Ferrite magnets can shed chips, and a liner must keep these away from an armature, 130 mm across, that turns inside them at 1200 rpm with at least 0.7 mm of running clearance. The magnets start at 66.15 mm radius from the shaft's axis; between their four groups lie aluminium bars, 22 degrees wide, to which the liner can be bonded, and end rings with a 131.2 mm bore stand 195 mm apart. The armature reaches about 140 °C and gives off part of its heat through the liner, which must not divert the magnets' flux; 1,000 motors a year need one each.

Only 1.15 mm lies between armature and magnets, and every tenth of it weakens the field. Brass sheet of 0.3 mm is non-magnetic, rolls easily and leaves a 0.8 mm running gap. Its outside radius of 66.1 mm leaves 0.05 mm to the magnets, and it is bonded to the bars.

A flat blank is laser-cut and rolled, which needs no deep-drawing tool at 1,000 a year. The seam stays open by 2 mm, so the shell can settle against the bore despite small errors in its length. The seam is placed over one of the aluminium bars, where no magnet is exposed.

At 194 mm long it has 0.5 mm of play to each end ring, and the rings' smaller bores trap it. The surface is blackened to take up radiant heat from the armature.

The part in build123d (millimetres):

```python
"""Bore liner."""

from build123d import *

SIDE = 190
EDGE = 0.5  # default chamfer of a ring; the liner has none
AIR_GAP = 0.8
CORE_D = 130
LINER_T = 0.3
LINER_SEAM = 2
LINER_PLAY = 0.5  # to each end ring
TILE_L = 48.5
TILE_GAP = 0.2
TILES = 4
FIELD_L = TILES * TILE_L + (TILES + 1) * TILE_GAP
LINER_L = FIELD_L - 2 * LINER_PLAY
LINER_R = CORE_D / 2 + AIR_GAP
UP = (Align.CENTER, Align.CENTER, Align.MIN)


def ring(bore, outside, width, edge=EDGE):
    with BuildPart() as part:
        Cylinder(outside / 2, width, align=UP)
        Hole(bore / 2)
        if edge:
            chamfer(part.edges().filter_by(GeomType.CIRCLE), edge)
    return part.part


with BuildPart() as liner:
    add(ring(2 * LINER_R, 2 * (LINER_R + LINER_T), LINER_L, 0))
    Box(SIDE, LINER_SEAM, LINER_L, align=(Align.MIN, Align.CENTER, Align.MIN), mode=Mode.SUBTRACT)  # open seam, over an aluminium bar

result = liner.part
```
